The feedback cable of a servo motor leaves through the top of a metal cap. This part seals the hole and leads the cable off at a slant. Take z = 0 on the cap's outer face, with z outward.

- Cap: a round 6.6 mm hole through 4.6 mm of wall, reached from both sides before assembly.
- Cable: 5 mm jacket. It must leave 22° above the face, and its direction round the hole is set on assembly.
- The jacket ends inside this part. Its cores and shield go on through the hole.
- A metal sleeve on the shield, 4.2 mm across and 5 mm long with a 7.6 mm flange, is pushed in from inside the cap and takes any pull.
- Highest point: 14 mm above the face.
- IP54, 100 °C, some oil.
- 20,000 a year.

One rubber piece can be seal, elbow and fastener at once. NBR stands oil, and it stretches enough to strip off the slanted pin that forms its bore.

The stem is 6.9 mm thick in a 6.6 mm hole and ends in a 7.8 mm barb that snaps in behind the wall. From foot to barb it measures 4.3 mm against 4.6 mm of wall, so the 9 mm foot is pressed onto the face by 0.3 mm. The metal sleeve fits a 4.0 mm bore and spreads the barb. Its flange is wider than the hole, so a pull ends on metal.

Above the foot a round knee turns into a nose 9 mm long, rising at 22°. Its 4.6 mm bore grips the 5 mm jacket, and its wall thins to 1.1 mm at the tip, which softens the bend. The stem is round, so the nose can point wherever the cable goes. The top lies about 11 mm above the face.

CAD program (CadQuery, mm):

```python
"""Feedback boot."""

import math
import cadquery as cq

BOOT_HOLE = 6.6
BOOT_FOOT_D, BOOT_D, BOOT_KNEE, BOOT_NOSE, BOOT_TIP_D = 9, 8.2, 4.2, 9, 6.8
BOOT_RISE = 22
BOOT_STEM = 4.3
BOOT_BARB_D = 7.8
BOOT_BORE = 4
BOOT_BARB_L = 1.4
FEEDBACK_D = 5
JACKET_GRIP = 0.4  # the nose's bore is that much under the cable


def boot_nose():
    """The plane at the boot's knee that faces along its nose."""
    return cq.Plane(
        origin=(0, 0, BOOT_KNEE),
        xDir=(0, 1, 0),
        normal=(math.cos(math.radians(BOOT_RISE)), 0, math.sin(math.radians(BOOT_RISE))),
    )


r, stem, barb = BOOT_D / 2, BOOT_HOLE / 2 + 0.15, BOOT_BARB_D / 2
boot = (
    cq.Workplane("XZ")
    .polyline([
        (0, -BOOT_STEM - BOOT_BARB_L),
        (stem - 0.4, -BOOT_STEM - BOOT_BARB_L),
        (barb, -BOOT_STEM - 0.3),
        (barb, -BOOT_STEM),
        (stem, -BOOT_STEM),
        (stem, 0),
        (BOOT_FOOT_D / 2, 0),
        (BOOT_FOOT_D / 2, 1),
        (r, 1.6),
        (r, BOOT_KNEE),
    ])
    .threePointArc(
        (r * math.sqrt(0.5), BOOT_KNEE + r * math.sqrt(0.5)),
        (0, BOOT_KNEE + r),
    )
    .close()
    .revolve(360, (0, 0), (0, 1))
)

nose = boot_nose()
boot = boot.union(
    cq.Workplane(obj=cq.Solid.makeCone(r - 0.2, BOOT_TIP_D / 2, BOOT_NOSE, nose.origin, nose.zDir))
)
boot = boot.cut(cq.Workplane(nose).circle((FEEDBACK_D - JACKET_GRIP) / 2).extrude(BOOT_NOSE))
boot = boot.cut(
    cq.Workplane("XY", origin=(0, 0, BOOT_KNEE + 1)).circle(BOOT_BORE / 2).extrude(-3 * BOOT_STEM)
)

result = boot
```
